Control box for a welding machine, without its top and left wall, which form a separate cover. Outside 125 x 293 x 230 mm. Positions run left, back and up from the right, front, lower corner.

- Front: six 12 mm switches and lamps in columns 35 mm apart about 62.5 left, at 199 and 154 up. Speed knob, 10 mm bush, 100 up, with scale. Timer 45 x 45, 38 up. Both 62.5 left.
- Rear: 16 mm sockets and gland 30 left, at 22, 52, 82 and 116 up. Inlet 28 x 48 at (85, 45), with an M3 20 to each side. Earth M4 at (90, 105).
- Right wall (back, up): M6 mounts at (120, 167), (120, 94), (200, 94), on 12 mm steel standoffs that also earth the machine's frame. Drive, four M4, 84 x 64 about (185, 167). Supply, two M3, 40 apart about (76, 135). Board, four M3 posts, 120 x 62 about (165, 45).
- Cover: six M4, two above, four left.
- Keep grinding dust out. 300 a year.

With top and left side open, every terminal can be reached for wiring and repair. Right wall, panel, rear and bottom come from one blank of 2 mm DC01, so no seam needs welding. The heavy modules hang on the right wall, which is also the one that is mounted.

Three lips, 20 mm wide, carry the cover's clinch nuts: one along the top and two at the left. They are folded first, while the press can still reach them, and then the walls. The inside bend radius is 1.5 mm.

Along the seams, each wall runs on to within 0.2 mm of its neighbour. That alone keeps out most dust, but not fine dust.

Six corners need more. Where the folds meet, the four on the right have holes that would pass grains of almost 2 mm, and the upper two on the left are open 1.5 mm under the cover. Grinding dust conducts, so all six are filled with sealant after painting, flush with the edges so that the cover still goes on. The upper two on the left are also rounded off, to clear the cover's bend.

The 0.2 mm seams, left open, would pass fine grinding dust. Those between the walls and lips are closed with the same sealant. Those at the cover get soft foam strip, stuck inside the panel and the rear wall along their top edges and on the bottom along its left edge. It stands out 1 mm, so that the cover squeezes it by 0.8 mm. At the upper left corners the strip is notched and runs on over the lip, since the sealant there stops short of the cover. The cover is laid on along the right wall and swung down, so that its left wall presses the bottom strip and doesn't scrape it off.

The laser cuts all openings in the flat, and engraves the speed scale of 11 marks in the same run, so no label is needed. At 300 a year this needs no special tool. Thin paint finishes it; powder could fill the 0.3 mm marks. The standoffs' seats, 12 mm across on the outside of the right wall, and the earth stud with its seat inside the rear wall are masked and stay bare, since paint there could cut the frame off from earth. The model is the bare folded sheet, and its first lines name the sealant, the foam strip and the masking. The standoffs are separate parts.

The model, in CadQuery:

```python
"""Box case. The right wall with the panel, the rear wall, the bottom and three lips folded from it; each runs on to within 0.2 of its neighbour or the cover. The four right corners and the upper two on the left stay open, for sealant.
After painting, sealant fills these corners and the seams between walls and lips, and foam strip closes the seams at the cover.
The seats of the standoffs and the earth stud are masked from paint."""

import cadquery as cq

CLEARANCE = {3: 3.4, 4: 4.5, 5: 5.5, 6: 6.6, 8: 9, 10: 11}
CLINCH_HOLE = {3: 4.2, 4: 5.4}
BOX_W = 125
BOX_L = 293
BOX_H = 230
SHEET = 2
SHEET_BEND = 1.5
SEAM = 0.2
LIP = 20
BOX_MID, BOX_COLUMN = -BOX_W / 2, 35
TOP_ROW, SECOND_ROW, KNOB_Z, TIMER_Z, TIMER_HOLE = 199, 154, 100, 38, 45
TOGGLES = [(BOX_MID + BOX_COLUMN, TOP_ROW), *((BOX_MID + k * BOX_COLUMN, SECOND_ROW) for k in (-1, 0, 1))]
LAMP_AT, START_AT = (BOX_MID - BOX_COLUMN, TOP_ROW), (BOX_MID, TOP_ROW)
DIAL_TICKS, DIAL_SWEEP, DIAL_R = 11, 270, (16, 21)
TOP_SCREWS = [(-12, 24), (-12, BOX_L - 24)]
SIDE_SCREWS = [(y, z) for y in (12, BOX_L - 12) for z in (25, BOX_H - 25)]
STANDOFFS = [(120, 167), (120, 94), (200, 94)]
GLAND_AT, INLET_AT, EARTH_AT = (-30, 116), (-85, 45), (-90, 105)  # rear wall
SOCKETS = [(-30, 82), (-30, 52), (-30, 22)]  # motor, pedal, welder
INLET_HOLE, INLET_SCREW = (28, 48), 20  # IEC C14 with fuse drawer
DRIVE_AT, DRIVE_HOLES = (185, 167), [(y, z) for y in (-42, 42) for z in (-32, 32)]
SUPPLY_AT, SUPPLY_HOLES = (76, 135), [(-20, 0), (20, 0)]
BOARD_AT = (165, 45)
BOARD_HOLES = [(x, y) for x in (-60, 60) for y in (-31, 31)]


def about(centre, places):
    return [(centre[0] + u, centre[1] + v) for u, v in places]


CASE_W, CASE_H, FOLD = BOX_W - SHEET, BOX_H - SHEET, SHEET + SHEET_BEND
INLET_SCREWS = [(INLET_AT[0] + x, INLET_AT[1]) for x in (-INLET_SCREW, INLET_SCREW)]


def sheet_tube(base, width, height, length):
    """A folded tube that lies left of and above the origin of its workplane."""
    def block(inset, radius):
        section = cq.Sketch().rect(width - 2 * inset, height - 2 * inset).vertices().fillet(radius)
        return base.center(-width / 2, height / 2).placeSketch(section).extrude(length)

    return block(0, FOLD).cut(block(SHEET, SHEET_BEND))


walls = (
    (cq.Workplane("XZ"), -SHEET, [(12.2, [*TOGGLES, LAMP_AT, START_AT]), (10.2, [(BOX_MID, KNOB_Z)])]),
    (cq.Workplane("XZ", origin=(0, BOX_L, 0)), SHEET,
     [(16.2, [*SOCKETS, GLAND_AT]), (CLINCH_HOLE[3], INLET_SCREWS), (4, [EARTH_AT])]),
    (cq.Workplane("YZ"), -SHEET,
     [(CLEARANCE[6], STANDOFFS), (CLEARANCE[4], about(DRIVE_AT, DRIVE_HOLES)),
      (CLEARANCE[3], about(SUPPLY_AT, SUPPLY_HOLES)), (CLINCH_HOLE[3], about(BOARD_AT, BOARD_HOLES))]),
    (cq.Workplane("YZ", origin=(-CASE_W, 0, 0)), SHEET, [(CLINCH_HOLE[4], SIDE_SCREWS)]),
    (cq.Workplane("XY", origin=(0, 0, CASE_H)), -SHEET, [(CLINCH_HOLE[4], TOP_SCREWS)]),
)

# left lips, panel and rear wall, right wall
front = (
    cq.Workplane("XZ")
    .polyline([
        (-CASE_W, SHEET + SEAM), (FOLD - CASE_W, SHEET + SEAM), (FOLD - CASE_W, 0), (-FOLD, 0),
        (-FOLD, FOLD), (0, FOLD), (0, CASE_H - FOLD), (-FOLD, CASE_H - FOLD),
        (-FOLD, CASE_H - SEAM), (FOLD - CASE_W, CASE_H - SEAM),
        (FOLD - CASE_W, CASE_H - SHEET_BEND), (-CASE_W, CASE_H - SHEET_BEND),
    ])
    .close()
    .extrude(-BOX_L)
)
case = (
    sheet_tube(cq.Workplane("XY"), CASE_W, BOX_L, CASE_H)
    .cut(
        cq.Workplane("XY")
        .box(LIP, BOX_L - 2 * LIP, CASE_H, centered=(True, True, False))
        .translate((-CASE_W, BOX_L / 2, 0))
    )
    .intersect(front)
)

right_wall = sheet_tube(cq.Workplane("XZ", origin=(0, FOLD, 0)), CASE_W, CASE_H, 2 * FOLD - BOX_L).intersect(
    cq.Workplane("XY").box(FOLD, BOX_L, CASE_H, centered=False).translate((-FOLD, 0, 0))
)
case = case.union(right_wall)

for reach, z in ((CASE_W - SEAM, 0), (LIP, CASE_H - SHEET)):  # bottom and top lip
    case = case.union(
        cq.Workplane("XY")
        .box(reach - FOLD, BOX_L - 2 * (SHEET + SEAM), SHEET, centered=(False, True, False))
        .translate((-reach, BOX_L / 2, z))
    )

for base, depth, holes in walls:
    for d, places in holes:
        case = case.cut(base.pushPoints(places).circle(d / 2).extrude(depth))

case = case.cut(
    cq.Workplane("XY").box(TIMER_HOLE, 2 * SHEET, TIMER_HOLE).translate((BOX_MID, 0, TIMER_Z))
)
case = case.cut(
    cq.Workplane("XY").box(INLET_HOLE[0], 2 * SHEET, INLET_HOLE[1]).translate((INLET_AT[0], BOX_L, INLET_AT[1]))
)

# scale of the speed knob
scale = (
    cq.Workplane("XZ")
    .center(BOX_MID, KNOB_Z)
    .polarArray(sum(DIAL_R) / 2, 90 - DIAL_SWEEP / 2, DIAL_SWEEP, DIAL_TICKS)
    .rect(DIAL_R[1] - DIAL_R[0], 0.3)
    .extrude(-0.3)
)
case = case.cut(scale)

result = case
```
